Before a delivery robot's head is welded to its mast, something in the mast's open top must hold it in the right place, and this part does. The mast is a half oval tube, 87 × 32 mm inside with corners of 20.5 and a crown of 66.5 mm radius, cut off at 20° so that it rises away from its flat front. From the centre of this cut, two tabs of the head, 12 mm long from front to back and 3 mm thick, come down 30 mm to each side and 4 mm toward the flat front, reaching 3 mm deep, and cables whose plugs need an 18 mm hole pass in the middle. The weld round the mast takes the pushes on the head; 200 a year.

The cap locates and closes, and the outer weld carries the load. It is therefore a flat laser-cut plate, in S235 because it is welded into a steel tube. At 3 mm it is as thick as the tabs are deep, so they end flush with its underside.

The tube runs through the cap at 20°, so its bore shifts by 3 × tan 20° = 1.1 mm between the cap's two faces. The laser cuts a square edge. I therefore take only the outline that both faces share, less 0.1 mm for fit-up, and the plate drops in without a bevel.

The slots are 12.2 × 3.2 mm, which leaves the head 0.1 mm of play each way. The 18 mm hole passes the plugs and then takes a slit grommet round the cables.

The model, in OpenSCAD:

```openscad
// Mast cap. Welded into the mast's slanted top; the head's gussets key into it.

$fn = 96;

PANEL_T = 1.5;
FIT_UP = 0.1; // gap round a plate that is welded into a rolled piece
KEY_PLAY = 0.2;
GROMMET_HOLE = 18;
MAST_X = 222;
MAST_W = 90;
MAST_DEEP = 35;
MAST_SIDE = 7;
MAST_CORNER_R = 22;
MAST_CROWN_R = 68;
MAST_CAP_T = 3;
HEAD_LEAN = 20;
GUSSET_Y = 30;
GUSSET_T = 3;
GUSSET_KEY = 12;
GUSSET_KEY_X = -4;
SIDES = [-1, 1];

MAST_MID_X = MAST_X + MAST_DEEP / 2;

function arc(centre, r, from, to, steps = 48) =
    [for (i = [0:steps]) let (a = from + (to - from) * i / steps) centre + r * [cos(a), sin(a)]];

// The face that the mast covers.
module mast_section(inset = 0) {
    front = MAST_X + inset;
    side = MAST_W / 2 - inset;
    corner = [MAST_X + MAST_SIDE, MAST_W / 2 - MAST_CORNER_R];
    crown = [MAST_X + MAST_DEEP - MAST_CROWN_R, 0];
    corner_r = MAST_CORNER_R - inset;
    crown_r = MAST_CROWN_R - inset;

    // where the short straights between crown and corners touch both arcs
    span = corner - crown;
    touch = atan2(span[1], span[0]) - acos((crown_r - corner_r) / norm(span));

    polygon(concat(
        [[front, -side]],
        arc([corner[0], -corner[1]], corner_r, -90, -touch),
        arc(crown, crown_r, -touch, touch),
        arc(corner, corner_r, touch, 90),
        [[front, side]]
    ));
}

// The mast's bore, cut along its slanted top or at a depth below it.
module bore_section(depth = 0) {
    translate([-depth * tan(HEAD_LEAN), 0])
        scale([1 / cos(HEAD_LEAN), 1])
            translate([-MAST_MID_X, 0])
                mast_section(PANEL_T + FIT_UP);
}

module cap() {
    translate([0, 0, -MAST_CAP_T])
        linear_extrude(height = MAST_CAP_T)
            difference() {
                intersection() {
                    bore_section();
                    bore_section(MAST_CAP_T);
                }
                circle(d = GROMMET_HOLE);
                // the gussets' tabs
                for (s = SIDES)
                    translate([GUSSET_KEY_X, s * GUSSET_Y])
                        square([GUSSET_KEY + KEY_PLAY, GUSSET_T + KEY_PLAY], center = true);
            }
}

cap();
```
